Inside each aileron are three ribs: one at each end, and one beside the control horn. One design should do for all three.

Put the datum on the hinge axis. The aileron's skin is folded round it, with an inside radius of 13.5 mm at the nose. Two flat inner faces run tangent from there and meet at a point 95 mm behind the axis and 14.3 mm below it.

The end ribs hold a bearing with a 7 mm shank on the axis; at the horn, the 4 mm hinge rod passes freely. The horn is a 3 mm plate that lies flat against its rib, from 10 to 38 mm behind the axis and from 1 mm above it down through the skin, and brings in 1.1 N m. The skin may reach 70 °C. 240 a year.

I start from the skin's inside and step back 0.15 mm for adhesive. That gives a nose of 13.35 mm radius and two converging flats.

Carried to the point, the rib would end in a feather that breaks in handling. I stop it 77 mm behind the axis, where it is still 5 mm high. Behind that the two faces of the skin close on each other.

The one hole is 7.3 mm. It takes the bearing's shank with glue at the ends, and clears the rod by 1.6 mm at the horn, so one shape serves all three places.

The web is left solid, because the horn needs the face. It overlaps the rib by about 28 x 14 mm, and 1.1 N m twists that bond with some 0.5 MPa. Plywood 6 mm thick is ample, and bonds well to skin and horn. The laser cuts it to shape but chars the edges, and these are what skin and bearings are glued to, so they are sanded lightly to clean wood first.

CAD program (FreeCAD, mm):

```python
"""Aileron rib."""

import math
import FreeCAD as App
import Part
from FreeCAD import Vector

GLUE = 0.15
PLY = 6
BUSH_D = 7
AILERON_HINGE = (95, 14.3)
AILERON_NOSE = 14.5
SURFACE_WALL = 1


def wedge(nose, tail, inset, reach):
    """A round nose on the hinge and two flats toward the trailing edge, as edges from the lower flat's end to the upper one's."""
    tail = Vector(*tail)
    aft, spread = Vector(tail).normalize(), math.degrees(math.acos((nose - SURFACE_WALL) / tail.Length))
    normals = [App.Rotation(Vector(0, 0, 1), k * spread).multVec(aft) for k in (1, -1)]
    touch = [n * (nose - inset) for n in normals]
    ends = [p + (tail + n * (SURFACE_WALL - inset) - p) * reach for p, n in zip(touch, normals)]
    return [Part.makeLine(ends[0], touch[0]),
            Part.Arc(touch[0], aft * (inset - nose), touch[1]).toShape(),
            Part.makeLine(touch[1], ends[1])]


def surface_rib(nose, tail):
    edges = wedge(nose, tail, SURFACE_WALL + GLUE, 0.8)
    edges.append(Part.makeLine(edges[-1].Vertexes[-1].Point, edges[0].Vertexes[0].Point))
    profile = Part.Face(Part.Wire(edges))
    rib = profile.translated(Vector(0, 0, -PLY / 2)).extrude(Vector(0, 0, PLY))
    return rib.cut(Part.makeCylinder(BUSH_D / 2 + GLUE, PLY + 2, Vector(0, 0, -PLY / 2 - 1)))


AILERON_TAIL = (-AILERON_HINGE[0], -AILERON_HINGE[1])

result = surface_rib(AILERON_NOSE, AILERON_TAIL)
Part.show(result)
```
